Dust and chips at the front of a router spindle must be thrown outward before they reach the air gap that guards its bearings, and this ring does so while turning with the shaft at up to 26,000 rpm. Taking the shaft's front face as zero, its ground seat is 63.04 mm in diameter and runs back to a 65 mm shoulder at 13 mm; a fixed cover surrounds the ring from 8.5 mm on with a 72.6 mm bore, which has a 1.5 mm chamfer at its mouth and steps inward at 13.5 mm. Tool holders seat on the shaft's front face, which must stay free, and 300 rings are fitted a year.

At this speed the ring must not loosen, so it is shrunk on without screws or keys that would upset the balance. It is turned from 42CrMo4, ground in the bore and blackened.

The bore is 63.00 mm, 0.04 mm under the seat. At 26,000 rpm, or 2,723 rad/s, the ring's diameter grows by 2 × 7,850 × 2,723² × 0.034³ / (210 × 10⁹) = 0.02 mm, so about half the grip remains even if the shaft did not grow at all. Heating the ring by some 110 K opens it 0.08 mm, enough to slip on with 0.04 mm of play.

The 72 mm rim leaves 0.3 mm to the cover. Of its 12 mm length, 4.5 mm runs inside the cover, 2.5 mm of it between the chamfers of both parts as a seal, and 7.5 mm stands in front to throw dust off. Pushed against the shoulder, the ring ends 1 mm behind the shaft's face, so a tool holder never touches it. A 0.5 mm chamfer at the rear of the bore clears the corner at the shoulder.

The part in OpenSCAD (millimetres):

```openscad
// Flinger. z = 0 is its front end, 1 mm behind the shaft's front face; z points rearward.

$fn = 180;

FLINGER_D = 72;
FLINGER_L = 12;
HSK_FACE = 63;

FRONT_CHAMFER = 1.5;
REAR_CHAMFER = 0.5;

// Section as [radius, z], outside front to rear, then back along the bore
rotate_extrude()
    polygon([
        [FLINGER_D / 2 - FRONT_CHAMFER, 0],
        [FLINGER_D / 2, FRONT_CHAMFER],
        [FLINGER_D / 2, FLINGER_L - REAR_CHAMFER],
        [FLINGER_D / 2 - REAR_CHAMFER, FLINGER_L],
        [HSK_FACE / 2 + REAR_CHAMFER, FLINGER_L],
        [HSK_FACE / 2, FLINGER_L - REAR_CHAMFER],
        [HSK_FACE / 2, 0]
    ]);
```
